This part receives the hand knob that locks the lid of a barn cleaning robot. It sits on the outside of the body's 6 mm side wall, one on each side.

- Datum: the knob's axis, square to the wall.
- The knob has an M8 thread 20 mm long. Its shoulder bears on the outside of a lid tab 8 mm thick, whose inner face is 17 mm from the wall.
- The wall must not be pierced: batteries and switchgear lie behind it.
- A rubber seal hangs down the wall to 34 mm above the axis.
- Load: 530 N upward through the knob, when a cow noses up the lid's front corner.
- Hosed down, opened by hand in all weathers.
- 240 a year.

With its shoulder on the tab, the knob's thread ends 5 mm from the wall. A block 15 mm thick therefore gives 10 mm of engaged thread, leaves those 5 mm free so the knob never bottoms, and stands 2 mm clear of the tab. The M8 hole goes through the block only, and the wall behind stays whole.

I cut it from 15 mm S235 plate by laser and tap it in a jig. The face is 60 × 50 mm with 8 mm corners, which leaves 9 mm to the seal above and gives a long weld round the edge. Against 530 N that weld is hardly loaded; the size is for easy handling and welding.

CAD program (FreeCAD, mm):

```python
"""Latch boss."""

import FreeCAD as App
import Part
from FreeCAD import Vector

LATCH_BOSS_T = 15


def centred(w, h, t, r):
    """A block centred on the origin, with its upright edges rounded."""
    block = Part.makeBox(w, h, t, Vector(-w / 2, -h / 2, 0))
    upright = [e for e in block.Edges if e.BoundBox.ZLength > t / 2]
    return block.makeFillet(r, upright)


part = centred(60, 50, LATCH_BOSS_T, 8)
part = part.cut(Part.makeCylinder(8 / 2, LATCH_BOSS_T + 2, Vector(0, 0, -1)))

result = part
Part.show(result)
```
